This shaft end carries the undriven end of a mower's rotor, which spins at about 2,750 rpm. Measured from the rotor's middle, the rotor tube (140 mm outside, 8 mm wall) ends at 570 mm with a trued bore of 124.8 mm, 16 mm deep; a guard ring of 140 x 124 mm starts at 578; a housing with a 56 mm bore begins at 587; and the inner ring of a 45 x 85 x 28 bearing sits from 594 to 622, held by an M12 bolt and a washer. If an end hammer is lost, 8.5 kN of unbalance turns with the rotor, and 100 stubs are needed a year.

The stub is welded into the tube, so it must be weldable, and the loads allow plain S355. The lost hammer's 8.5 kN acts at the bearing's middle, 14 mm from the journal's shoulder: 119 N m on a 44.4 mm root is 14 MPa.

A 124.7 mm spigot, 14 mm long, centres the stub in the tube, and an 8 mm flange butts on the squared end and sets the length. The flange's 2.5 mm chamfer makes room for the weld. A short step of 123.4 mm beyond it centres the guard ring.

The neck is 55 mm, which passes the housing with 0.5 mm a side and gives the bearing its shoulder. The journal is turned oversize and ground on the welded rotor, with a 2 mm relief for the wheel. It ends 1 mm inside the bearing, so that the washer clamps the ring and not the shaft.

The part in CadQuery (millimetres):

```python
"""Right rotor stub."""

import cadquery as cq

LEAD_IN = 0.8
JOURNAL_FIT = 0.015
PILOT_PLAY = 0.05
ROTOR_D = 140
ROTOR_WALL = 8
STUB_X = 584
NECK_D = 55
JOURNAL_D = 45
ROTOR_X, STUB_FLANGE_T, STUB_SPIGOT_L = 570, 8, 14  # each stub's flange butts on the tube's end
ROTOR_SEAT = ROTOR_D - 2 * ROTOR_WALL + 0.8  # the tube's bore is trued to this for the stubs' spigots
RELIEF_W, RELIEF_DEPTH = 2, 0.3
ROTOR_BEARING_X = 592
END_FLOAT = 2  # each shaft's left bearing is located, and its right one may slide this far each way
ROTOR_BEARING = (45, 85, 28)
TAP_DRILL = {3: 2.5, 4: 3.3, 5: 4.2, 6: 5, 8: 6.8, 10: 8.5, 12: 10.2, 16: 14}


def turned(*corners):
    """A solid turned about z, from the (diameter, z) or (diameter, z, chamfer) corners of its half section."""
    spots, points = [cq.Vector(c[0] / 2, c[1]) for c in corners], []
    for k, here in enumerate(spots):
        cut = corners[k][2] if len(corners[k]) > 2 else 0
        neighbours = (spots[k - 1], spots[(k + 1) % len(spots)]) if cut else ()
        points += [here + (n - here).normalized() * cut for n in neighbours] or [here]
    return (
        cq.Workplane("XZ")
        .polyline([(p.x, p.y) for p in points])
        .close()
        .revolve(360, (0, 0, 0), (0, 1, 0))
    )


def tap(z, d, depth):
    """A blind tapped hole down from z: the thread to depth, then the tap drill and its point."""
    core, drilled = TAP_DRILL[d], depth + d / 2
    return turned((0, z), (d, z), (d, z - depth), (core, z - depth),
                  (core, z - drilled), (0, z - drilled - 0.3 * core))


ROTOR_JOURNAL = JOURNAL_D + JOURNAL_FIT

# z is measured from the rotor's middle
spigot, pilot = ROTOR_SEAT - 2 * PILOT_PLAY, ROTOR_D - 2 * ROTOR_WALL - 0.6
back, face = ROTOR_X - STUB_SPIGOT_L, ROTOR_X + STUB_FLANGE_T
shoulder = ROTOR_BEARING_X + END_FLOAT
end = shoulder + ROTOR_BEARING[2] - 1

blank = turned((0, back), (spigot, back, 1), (spigot, ROTOR_X), (ROTOR_D, ROTOR_X, 2.5), (ROTOR_D, face, 1.5), (pilot, face),
               (pilot, STUB_X, 1), (NECK_D, STUB_X), (NECK_D, shoulder, 0.5),
               (ROTOR_JOURNAL, shoulder), (ROTOR_JOURNAL, end, LEAD_IN), (0, end))

# The grinding wheel's run-out at the shoulder
root = JOURNAL_D - 2 * RELIEF_DEPTH
relief = turned((root, shoulder), (root + 2, shoulder), (root + 2, shoulder + RELIEF_W), (root, shoulder + RELIEF_W))

result = blank.cut(tap(end, 12, 26)).cut(relief)
```
